Two of these join the hub and rim of a rubber-covered conveyor wheel. Both neighbours are steel and will be welded to them for good.

From the wheel's middle plane, each one's inner face rests on shoulders at 62 mm: on the hub, outside an 85 mm spigot, and in the rim, inside a 276 mm bore. The space outboard is free to 79 mm.

The wheel takes 20 kN radially when a pipe lands, and 6 kN sideways at 220 mm radius. Driving torque peaks at 820 Nm. Blasting grit gets in everywhere and must be able to fall out from between the pair. Less mass is welcome, since the wheel is lifted by hoist. That makes 240 a year.

A flat plate does this job: S355, 8 mm thick, laser-cut. It is 275.7 mm outside with an 85.3 mm hole, so it drops onto both seats with 0.3 mm of play for welding.

Five windows run right out to the edge. Grit can slide along the rim and out, and each disc loses about 1 kg. What remains are five spokes, about 59 mm wide at their narrowest, each with some 86 mm of edge to weld to the rim.

Half a landing puts 10 kN on a disc. The side force adds 6 × 220/132 = 10 kN, as the pair resists tilting over its 132 mm spacing. If one spoke took all 20 kN, it would see 20,000/(59 × 8) = 42 MPa. The side force also bends each disc out of its plane, with 3 kN. Its lever is the 95 mm from hub to rim, and the hole's edge is 268 mm round. Even if the rim's weld gave no help against bending, that edge would see 3,000 × 95/(268 × 8²/6) = 100 MPa. Added up, 142 MPa is still well under the steel's yield of 355 MPa. Inner window corners have an 8 mm radius, to keep cracks from starting there.

CAD program (CadQuery, mm):

```python
"""Wheel disc. Its inner face is z = 0, 62 mm from the wheel's middle plane; z points outboard."""

import cadquery as cq

RIM_BORE_R = 138
DISC_T = 8
WELD_PLAY = 0.3
WINDOWS = 5
WINDOW_R = 86
WINDOW_IN = 28
WINDOW_OUT = 45
WINDOW_CORNER = 8
HUB_SPIGOT_D = 85

disc = (
    cq.Workplane("XY")
    .circle(RIM_BORE_R - WELD_PLAY / 2)
    .circle((HUB_SPIGOT_D + WELD_PLAY) / 2)
    .extrude(DISC_T)
)

window = (
    cq.Workplane("XY")
    .polyline(
        [
            (WINDOW_R, WINDOW_IN),
            (RIM_BORE_R, WINDOW_OUT),
            (RIM_BORE_R, -WINDOW_OUT),
            (WINDOW_R, -WINDOW_IN),
        ]
    )
    .close()
    .extrude(DISC_T)
    .edges("|Z and <X")
    .fillet(WINDOW_CORNER)
)

for i in range(WINDOWS):
    disc = disc.cut(window.rotate((0, 0, 0), (0, 0, 1), i * 360 / WINDOWS))

result = disc
```
